- Job: seal on cartons, sheet and tubes down to 25 mm radius, draw them up at least 12 mm under vacuum, and spring back when vented.
- Datum: the underside of the metal fitting's 20 mm round head; depths run down from it.
- Fitting: a 45 degree cone from 14 mm to an 11 mm spigot at 1.5; a 13.5 mm barb whose shoulder is at 8.5; a nose narrowing to 8.7 mm at 13.0. Its tip must never touch the work.
- A separate elastic ring, 12.7 mm bore, 19.5 mm outside and 2 mm thick, lies round the neck between 3 and 5.
- Room: lip no deeper than 32, and 55 mm across under vacuum.
- Loads: 39 N at 0.6 bar; 49 N straight and 30.5 N sideways at 0.9 bar. Slopes to 10 degrees.
- Air must flow at full stroke as through a 4 mm hole.
- Pushed on wet and pulled off by hand.
- -20 to 80 °C; 50,000 a year.

Chloroprene of 60 Shore A grips, wears well and stretches over the barb. It is injection moulded in a split mould, because waist and neck groove are undercuts.

The cup is 28 mm high with one fold. On flat work its 42 mm sealing edge clears the 29 mm circle that 39 N needs at 0.6 bar. Tubes seal near the 24.7 mm throat, so the sole is smooth, but they get only 29 N and about 6 mm of lift, which misses both targets. A 1.6 mm upper cone holds the lip down; the lower fold is 1.1 mm, and a thick 46 mm rim keeps it round.

The work lands on a rubber wall 13.0 mm above the free lip, 2.0 mm before the fitting's tip. Six notches keep air flowing, and low ribs vent the shut folds.

The 10.2 mm neck bore grips the spigot, its roof rests on the barb, and the ring squeezes it. All forces need testing.

The model, in CadQuery:

```python
"""Cup. Heights run up from the free lip's plane; the underside of the fitting's head, the brief's datum, is at 28."""

import cadquery as cq
from math import cos, radians, tan

CUP_H = 28
LIP_D = 43
LIP_EDGE_H = 0.55
LIP_LAND = 0.25
LIP_ANGLE = 20
SEAL_D = 42  # the edge that meets the work first
WAIST_R = 1.25
FOLD_D = 40.6  # where the lower fold meets the rim
FOLD_ANGLE = 33
RIM_D = 46
RIM_Z = 9
RIM_H = 3
CONE_D = 41.2  # foot of the upper cone
CONE_ANGLE = 41
SHOULDER_D = 24
SHOULDER_Z = 23
SHOULDER_R = 3
NECK_D = 13  # under the ring
NECK_R = 1
COLLAR_D = 20
COLLAR_H = 2.5
RIB_COUNT = 2  # under the rim; they let air in between the shut fold and the lip
RIB_W = 1
RIB_D = 44
RIB_ANGLE = 23
SOLE_ANGLE = 13  # underside of the lip, which thins toward its edge; smooth, since curved work seals near the waist
FOLD_WALL = 1.1
CONE_WALL = 1.6  # stiff enough to keep the lip down on curved work under vacuum
CREASE_R = 3.3  # fills the hoop inside the rim, which spreads to about 48 under vacuum
ROOF_Z = 19.5
ROOF_R = 0.5
NECK_GRIP = 0.8  # the bore is moulded this much under the spigot, and seals on it
NECK_EDGE_R = 0.3  # where the barb leaves the bore
STOP_IN_D = 15.5  # a closed wall under the roof, on which the work lands; clear of the barb
STOP_OUT_D = 19.5  # clear of the waist, which draws in as it folds
STOP_GIVE = 0.5  # under full vacuum
STOP_DRAFT = 2
STOP_R = 0.5
STOP_ROOT_R = 0.8
NOTCH_COUNT = 6  # air passes through them while the work lies on the stop
NOTCH_W = 2.5
NOTCH_H = 1.5
VENT_W = 1  # a rib down the cone at each notch, so that the shut folds trap no vacuum
VENT_H = 0.4
VENT_D = 34
SPIGOT_D = 11
ROOT_H = 1.5  # 45 degree cone between head and spigot
STROKE = 13.5
RIM_TOP = RIM_Z + RIM_H
COLLAR_Z = CUP_H - COLLAR_H
NECK_BORE = SPIGOT_D - NECK_GRIP
STOP_Z = STROKE - STOP_GIVE


def meet(a, a_angle, b, b_angle):
    """Where two lines of a half section cross; each is a point (r, z) and a slope in degrees."""
    p, q = tan(radians(a_angle)), tan(radians(b_angle))
    r = (b[1] - a[1] + p * a[0] - q * b[0]) / (p - q)
    return r, a[1] + p * (r - a[0])


def round_corner(sketch, corner, radius):
    return sketch.reset().vertices(cq.selectors.NearestToPointSelector((*corner, 0))).fillet(radius)


SEAL = (SEAL_D / 2, 0)
LIP = (LIP_D / 2, LIP_EDGE_H)
FOLD = (FOLD_D / 2, RIM_Z)
CONE = (CONE_D / 2, RIM_TOP)
WAIST = meet(LIP, -LIP_ANGLE, FOLD, FOLD_ANGLE)
SHOULDER = (SHOULDER_D / 2, RIM_TOP + (CONE_D - SHOULDER_D) / 2 * tan(radians(CONE_ANGLE)))
FOLD_INSIDE = (FOLD_D / 2, RIM_Z + FOLD_WALL / cos(radians(FOLD_ANGLE)))
CONE_INSIDE = (CONE_D / 2, RIM_TOP - CONE_WALL / cos(radians(CONE_ANGLE)))
THROAT = meet(SEAL, -SOLE_ANGLE, FOLD_INSIDE, FOLD_ANGLE)
CREASE = meet(FOLD_INSIDE, FOLD_ANGLE, CONE_INSIDE, -CONE_ANGLE)
STOP_HEEL = (STOP_IN_D / 2, STOP_Z)
STOP_TOE = (STOP_OUT_D / 2, STOP_Z)
STOP_ROOT = meet(STOP_TOE, 90 - STOP_DRAFT, CONE_INSIDE, -CONE_ANGLE)
ROOF = meet(STOP_HEEL, 90 + STOP_DRAFT, (0, ROOF_Z), 0)
THROAT_R = WAIST_R + FOLD_WALL


def inside_cone(d):
    """The point of the upper cone's inner face at that diameter."""
    return d / 2, CONE_INSIDE[1] + (CONE_D - d) / 2 * tan(radians(CONE_ANGLE))


neck_foot, neck_top, neck_edge = (NECK_D / 2, SHOULDER_Z), (NECK_D / 2, COLLAR_Z), (NECK_BORE / 2, ROOF_Z)

# Lip, bellows, neck, collar and stop
section = cq.Sketch().polygon([
    SEAL, (LIP_D / 2, LIP_EDGE_H - LIP_LAND), LIP, WAIST, FOLD, (RIM_D / 2, RIM_Z), (RIM_D / 2, RIM_TOP), CONE,
    SHOULDER, (SHOULDER_D / 2, SHOULDER_Z), neck_foot, neck_top,
    (COLLAR_D / 2, COLLAR_Z), (COLLAR_D / 2, CUP_H),
    (SPIGOT_D / 2 + ROOT_H, CUP_H), (NECK_BORE / 2, CUP_H - ROOT_H - NECK_GRIP / 2),
    neck_edge, ROOF, STOP_HEEL, STOP_TOE, STOP_ROOT, CREASE, THROAT, SEAL,
])
for corner, radius in (
    (WAIST, WAIST_R), (SHOULDER, SHOULDER_R), (neck_foot, NECK_R), (neck_top, NECK_R),
    (neck_edge, NECK_EDGE_R), (ROOF, ROOF_R), (STOP_HEEL, STOP_R), (STOP_TOE, STOP_R),
    (STOP_ROOT, STOP_ROOT_R), (CREASE, CREASE_R), (THROAT, THROAT_R),
):
    section = round_corner(section, corner, radius)
cup = cq.Workplane("XZ").placeSketch(section).revolve(360, (0, 0, 0), (0, 1, 0))

# Ribs under the rim
rib_tip, mid_wall = (RIB_D / 2, RIM_Z), (FOLD_D / 2, RIM_Z + FOLD_WALL / 2)
rib = (
    cq.Workplane("XZ")
    .polyline([meet(rib_tip, RIB_ANGLE, mid_wall, FOLD_ANGLE), rib_tip, mid_wall])
    .close()
    .extrude(RIB_W / 2, both=True)
)
for k in range(RIB_COUNT):
    cup = cup.union(rib.rotate((0, 0, 0), (0, 0, 1), k * 360 / RIB_COUNT))

# Notches in the stop's foot, and vent ribs down the inside of the cone
notch = (
    cq.Workplane("XY")
    .box(SHOULDER_D / 2, NOTCH_W, 2 * NOTCH_H, centered=(False, True, True))
    .edges("|X")
    .fillet(STOP_R)
    .translate((0, 0, STOP_Z))
)
vent_length = (VENT_D - STOP_OUT_D) / 2 / cos(radians(CONE_ANGLE))
vent = (
    cq.Workplane("XZ")
    .center(*inside_cone((STOP_OUT_D + VENT_D) / 2))
    .slot2D(vent_length + 2 * VENT_H, 2 * VENT_H, -CONE_ANGLE)
    .extrude(VENT_W / 2, both=True)
)
for k in range(NOTCH_COUNT):
    turn = k * 360 / NOTCH_COUNT
    cup = cup.cut(notch.rotate((0, 0, 0), (0, 0, 1), turn))
    cup = cup.union(vent.rotate((0, 0, 0), (0, 0, 1), turn))

result = cup
```
